Design the bracket that holds a toy's ring drive on its circuit board. Origin on the axle; x forward, y up, z along the axle, mm. 100,000 a year.

- Axle: 3 across, has its own bearings, bored 3.2, laid in from above; you only keep its gear in mesh.
- Motor: 6 x 12, axis (11.9, -1.3), front face z 4.8, pushed in from -z. Its pinion, 3.1 across, reaches back to z 5.2.
- Gear pin: 1 x 10, axis (6.3, -2.3), z 3.2 to 13.2. Its wheel's back is at z 6.3, with a thrust boss to z 6.1 and a gate mark 0.6 high within 3.3 of the axis.
- Pawl: turns on a 1 x 8 pin at (-8.3, -0.5), z 7.8 to 15.8. The pawl lies at z 14 to 15.8. Its tail, underside y -1.5, needs a stop.
- Both pins: knurled to 1.08 across, from 0.3 to 2.7 off the end that is pressed in.
- Board: top y -5.4, 0.8 thick. At (x, z): 1.6 holes (-6.3, 3.1), (6.2, -0.2); 1.15 holes (-1.5, 5.4), (-10, 5.4).

At worst the pawl lifts its pin with 19 N and presses its stop with 12 N.

Gear centres matter most, so motor seat and pin holes all point along z, the way the mould opens, in ABS. The seat opens to -z and the pin holes to +z, so opposite halves form them, and taper locks must keep the halves in line. A slide forms the underside and its screw holes.

The base is a plate from z 4.8 to 6. An open fork in it, 3.1 mm wide and flared upward, takes the axle and steadies it. It leaves 0.05 mm a side where the bearings leave 0.1 mm, so the axle rubs here first, and the fork needs a little grease that doesn't attack ABS. The motor sits in a sleeve with walls of about 1 mm. Three lands at 5.92 mm grip its front 2.9 mm; behind them the bore opens for entry.

The pawl's 19 N acts far from the plate, so a post carries its pin out to z 13.9 and holds it over 6.1 mm. A ledge beside the post stops the tail. Pin holes are 0.99 mm. A ring 0.4 mm deep behind the wheel gives its gate mark 0.7 mm in all.

Two dowels enter the board's small holes and set the position. Two blocks take 1.4 mm screws from below, and the front one also backs the gear pin.

The part in build123d (millimetres):

```python
"""Gear carrier."""

import functools
import math
from build123d import *

DRAFT = 1.5
PLAY = 0.05
SCREW_PILOT = 1.1
BOSS_D = 3.2
CARRIER_SCREW_L = 5
TIP_ROOM = 0.6
PIN_HOLE = 0.99
BODY_W = 30
BODY_L = 46.6
DOWEL_D = 1.1
SPIN_D = 6
GRIP_BAND = 2.9
CRUSH, LAND = 0.08, 50  # a lobed bore: the interference on its three lands, and the degrees of each
SLEEVE_D = 3
MODULE = 0.3
MESH_IN = 0.05  # the second stage's axes stand this much closer, for the load pushes its gears apart through their play
PINION_TEETH, WHEEL_TEETH, STEP_TEETH, OUTPUT_TEETH = 8, 30, 9, 36
STEP_ANGLE, MOTOR_ANGLE = -20, 10
PLATE_X, FORK_W = (4.8, 6), SLEEVE_D + 0.1
RELIEF_D, RELIEF_DEPTH = 6.6, 0.4  # in the carrier, behind the compound gear
GEAR_PIN_X = 3.2
PAWL_PIN_L = 8
PAWL_AT = (-8.3, -0.5)
PAWL_X = (14, 15.8)
PAWL_R = 1.4
PAWL_TAIL_V = (-1, 0.5)
CRADLE_X, CARRIER_SCREWS, CARRIER_DOWELS = -1.9, [(3.1, -6.3), (-0.2, 6.2)], [(sum(PLATE_X) / 2, y) for y in (-1.5, -10)]
BOARD_Z = -6.2
BOARD_T = 0.8
BOARD_TOP = BOARD_Z + BOARD_T


def polar(radius, angle, origin=(0, 0)):
    return origin[0] + radius * math.cos(math.radians(angle)), origin[1] + radius * math.sin(math.radians(angle))


def lean(height, angle=DRAFT):
    return height * math.tan(math.radians(angle))


def span(u0, u1, v0, v1, mode=Mode.ADD):
    """A rectangle between its edges, in the open sketch."""
    with Locations(((u0 + u1) / 2, (v0 + v1) / 2)):
        Rectangle(abs(u1 - u0), abs(v1 - v0), mode=mode)


def bar(x0, x1, y0, y1, z0, z1, mode=Mode.ADD):
    """A box between its faces, in the open part."""
    with Locations(((x0 + x1) / 2, (y0 + y1) / 2, (z0 + z1) / 2)):
        Box(abs(x1 - x0), abs(y1 - y0), abs(z1 - z0), mode=mode)


def wedge(x0, x1, y0, y1, z0, z1, angle=DRAFT):
    """A drafted box: x0 to x1 and y0 to y1 at z0, narrowing toward z1."""
    less = 2 * lean(abs(z1 - z0), angle)
    with BuildPart() as box:
        for z, shrink in ((z0, 0), (z1, less)):
            with BuildSketch(Plane.XY.offset(z)), Locations(((x0 + x1) / 2, (y0 + y1) / 2)):
                Rectangle(abs(x1 - x0) - shrink, abs(y1 - y0) - shrink)
        loft(ruled=True)
    return box.part


def post(x, y, d, z0, z1, angle=0.0):
    """A round post or hole of diameter d at z0, narrowing toward z1."""
    plane = Plane((x, y, z0), x_dir=(1, 0, 0), z_dir=(0, 0, z1 - z0))
    height = abs(z1 - z0)
    return Solid.make_cone(d / 2, d / 2 - lean(height, angle), height, plane) if angle else Solid.make_cylinder(d / 2, height, plane)


def lead_in(x, y, d, z, way, size=0.2):
    """The chamfer at the mouth z of a hole that runs on toward way."""
    return post(x, y, d + 2 * size, z, z + way * (size + d / 8), 45)


def dowel(x, y, z0, z1):
    """A locating peg with a chamfered tip at z1."""
    tip = z1 - math.copysign(0.25, z1 - z0)
    return post(x, y, DOWEL_D, z0, tip) + post(x, y, DOWEL_D, tip, z1, 40)


def lobed_bore(d):
    """Grips a shaft of diameter d on three lands, one of them on +y. The lands crush and the wall bends between them.."""
    with BuildSketch() as bore:
        Circle(d / 2 + PLAY)
        with PolarLocations(0, 3, 90):
            Polygon((0, 0), polar(d, -LAND / 2), polar(d, LAND / 2), align=None, mode=Mode.SUBTRACT)
        Circle((d - CRUSH) / 2)
    return bore.sketch


STEP_AT = polar(MODULE * (STEP_TEETH + OUTPUT_TEETH) / 2 - MESH_IN, STEP_ANGLE)
MOTOR_AT = polar(MODULE * (PINION_TEETH + WHEEL_TEETH) / 2, MOTOR_ANGLE, STEP_AT)


def carrier_pilots():
    """The holes for the two screws that come up through the board."""
    up = lambda x, y: Plane((y, BOARD_TOP, x), z_dir=(0, 1, 0))
    depth = CARRIER_SCREW_L - BOARD_T + TIP_ROOM
    return [up(x, y) * (post(0, 0, SCREW_PILOT, 0, depth) + lead_in(0, 0, SCREW_PILOT, 0, 1)) for x, y in CARRIER_SCREWS]


@functools.cache
def make_gear_carrier():
    """Built in the brief's axes: x forward, y up, z along the axle, with the origin on the axle.

    Names that end in _X are places along z, and BOARD_Z is a height along y. Screws and dowels are listed as (z, x).
    """
    cradle, boss_top = SPIN_D / 2 + 1.1, BOARD_TOP + CARRIER_SCREW_L + 0.7
    ledge_top = PAWL_AT[1] + PAWL_TAIL_V[0]
    ledge = (PAWL_AT[0] - 2.7, PAWL_AT[0] - PAWL_R - 0.2, ledge_top - 2, ledge_top)
    with BuildPart() as carrier:
        with BuildSketch(Plane.XY.offset(PLATE_X[0])):
            span(ledge[0], MOTOR_AT[0], BOARD_TOP, PAWL_AT[1] + PAWL_R + 0.3)
            with Locations(MOTOR_AT):
                Circle(cradle)
            Circle(FORK_W / 2, mode=Mode.SUBTRACT)
            Polygon((-FORK_W / 2, 0), (FORK_W / 2, 0), (FORK_W / 2 + 0.3, FORK_W), (-FORK_W / 2 - 0.3, FORK_W), align=None, mode=Mode.SUBTRACT)
        extrude(amount=PLATE_X[1] - PLATE_X[0], dir=(0, 0, 1))
        add(post(*MOTOR_AT, 2 * cradle, PLATE_X[0], CRADLE_X, 0.6))
        for x, y in CARRIER_SCREWS:  # screw blocks; the front one also holds the gear pin
            add(wedge(y - BOSS_D / 2, y + BOSS_D / 2 + (1 if y > 0 else 0), BOARD_TOP - 1, boss_top, PLATE_X[0], x - BOSS_D / 2, 0.6))
        bar(-BODY_L, BODY_L, BOARD_TOP - 2, BOARD_TOP, -BODY_W, BODY_W, Mode.SUBTRACT)
        for x, y in CARRIER_DOWELS:
            add(Plane((y, BOARD_TOP, x), z_dir=(0, -1, 0)) * dowel(0, 0, 0, BOARD_T))
        add(post(*PAWL_AT, 2 * PAWL_R + 0.2, PLATE_X[1], PAWL_X[0] - 0.1, 0.6))
        add(wedge(ledge[0], PAWL_AT[0], ledge[2] - 0.1, ledge[3] + 0.09, PLATE_X[1], PAWL_X[0] - 0.1, 0.6))
        bar(ledge[0] + 0.1, ledge[1], ledge[2], ledge[3], PAWL_X[0] - 0.1, PAWL_X[1] - 0.1)  # the pawl's tail rests here
        extrude(Pos(*MOTOR_AT, PLATE_X[0]) * lobed_bore(SPIN_D), GRIP_BAND, dir=(0, 0, -1), mode=Mode.SUBTRACT)
        add(post(*MOTOR_AT, SPIN_D + 2 * PLAY, PLATE_X[0] - GRIP_BAND, CRADLE_X, -0.6), mode=Mode.SUBTRACT)
        add(lead_in(*MOTOR_AT, SPIN_D + 2 * PLAY, CRADLE_X, 1), mode=Mode.SUBTRACT)
        add(post(*MOTOR_AT, MODULE * (PINION_TEETH + 4), *PLATE_X), mode=Mode.SUBTRACT)
        with BuildSketch(Plane.XY.offset(PLATE_X[1])), Locations(STEP_AT):  # the vestige of the compound gear's gate runs in this ring
            Circle(RELIEF_D / 2)
            Circle(PAWL_R, mode=Mode.SUBTRACT)
        extrude(amount=-RELIEF_DEPTH, mode=Mode.SUBTRACT)
        for at, mouth, floor in ((STEP_AT, PLATE_X[1], GEAR_PIN_X), (PAWL_AT, PAWL_X[0] - 0.1, PAWL_X[1] - PAWL_PIN_L)):
            add(post(*at, PIN_HOLE, mouth, floor), mode=Mode.SUBTRACT)
            add(lead_in(*at, PIN_HOLE, mouth, -1), mode=Mode.SUBTRACT)
        add(carrier_pilots(), mode=Mode.SUBTRACT)
    return carrier.part


result = make_gear_carrier()
```
